The part is the rolling gear of a 49:1 cycloidal reducer for robot joints. It orbits inside a ring of rollers and turns six output pins.

- Rollers: fifty, hardened, 2 mm in diameter, on a 51 mm circle.
- Orbit: 0.34 mm from the axis, on a flanged ball bearing of 10 x 15 x 3 mm; its flange is 16.5 x 0.5. The bearing is pressed into this part.
- Output: six 4 mm hardened pins on a 31 mm circle.
- Height available from the flange's outer face: 2.6 mm.
- Torque: up to 5 N m a disc when the motor drives, and up to 9.5 N m when it brakes the arm after a stop or a power cut.
- Some joints hold two of these, half a turn apart. The assembler must be able to see that they are in time.
- The gears go together by hand, so a little play is accepted.
- The shop has no grinding or gear-cutting machine and wants no heat treatment after cutting.
- Sixteen a year.

Lobes that roll on hardened pins need hard steel, but hardening a finished thin disc would warp it. Wear plate of 450 HB comes hard and can still be milled. A laser cuts the blank. Four M4 holes of the disc's own then hold it down while pin holes, bore and lobes are cut in one clamping, so they agree with each other.

At 1.9 mm thick the disc lies on the bearing's flange and stays inside the 2.6 mm. The 49 lobes are 0.68 mm high, with 0.04 mm of play at the flank. Pin holes are 4 + 2 x 0.34 + 0.11 = 4.79 mm. The busiest pin takes about 4 x 5 / (6 x 0.0155) = 215 N in driving, and 4 x 9.5 / (6 x 0.0155) = 409 N in braking.

For timing there is a 2 mm hole opposite a 4 mm one. Stacked correctly, each small hole lies wholly inside a large one, although the discs are 0.68 mm apart. One lobe out moves it 2 mm, and it is partly hidden.

The model, in CadQuery:

```python
"""Cycloid disc. z = 0 is the face that lies on the bearing's flange, 0.5 mm above the flange's outer face."""

from math import cos, hypot, pi, radians, sin
import cadquery as cq

M4_CLEAR = 4.5
LEAD_IN = 0.3
NEEDLES = 50
NEEDLE_CIRCLE_R = 25.5
NEEDLE_D = 2
RATIO, ECCENTRIC, FLANK_PLAY, DISC_T = NEEDLES - 1, 0.34, 0.04, 1.9
PINS = 6
PIN_D = 4
PIN_R = 15.5
PIN_PLAY = 0.11
PIN_HOLE = PIN_D + 2 * ECCENTRIC + PIN_PLAY
DISC_HOLD_R, DISC_HOLD_ANGLES = 17.5, (30, 150, 210, 330)  # four M4 hold a disc while its bore, pin holes and lobes are cut
TIMING_HOLES = {2: (0, PIN_R), 4: (0, -PIN_R)}
CAM_BEARING = (10, 15, 3)
BEARING_PRESS = 0.01


def polar(r, angle):
    return r * cos(radians(angle)), r * sin(radians(angle))


def circle_of(r, count, start=0):
    return [polar(r, start + 360 * k / count) for k in range(count)]


def with_lead_in(d):
    """The sizes of a fitting hole with a chamfered mouth."""
    return dict(diameter=d, cskDiameter=d + 2 * LEAD_IN, cskAngle=90)


PIN_HOLES = circle_of(PIN_R, PINS)
DISC_HOLD_HOLES = [polar(DISC_HOLD_R, angle) for angle in DISC_HOLD_ANGLES]


def flank(turn):
    """A point of the disc's outline, `turn` lobes round from the root on +x."""
    t = 2 * pi * turn / RATIO
    x, y = NEEDLE_CIRCLE_R * cos(t) - ECCENTRIC * cos(NEEDLES * t), NEEDLE_CIRCLE_R * sin(t) - ECCENTRIC * sin(NEEDLES * t)
    dx = ECCENTRIC * NEEDLES * sin(NEEDLES * t) - NEEDLE_CIRCLE_R * sin(t)
    dy = NEEDLE_CIRCLE_R * cos(t) - ECCENTRIC * NEEDLES * cos(NEEDLES * t)
    inward = (NEEDLE_D / 2 + FLANK_PLAY) / hypot(dx, dy)
    return x - inward * dy, y + inward * dx


outline = cq.Workplane("XY")
for lobe in range(RATIO):
    outline = outline.spline([flank(lobe + k / 16) for k in range(17)])

disc = (
    outline.close()
    .extrude(DISC_T)
    .faces("<Z")
    .workplane(origin=(0, 0, 0))
    .cskHole(**with_lead_in(CAM_BEARING[1] - BEARING_PRESS))
    .faces(">Z")
    .workplane(origin=(0, 0, DISC_T))
    .pushPoints(PIN_HOLES)
    .cskHole(**with_lead_in(PIN_HOLE))
    .pushPoints(DISC_HOLD_HOLES)
    .hole(M4_CLEAR)
)
for d, spot in TIMING_HOLES.items():
    disc = disc.pushPoints([spot]).hole(d)

result = disc
```
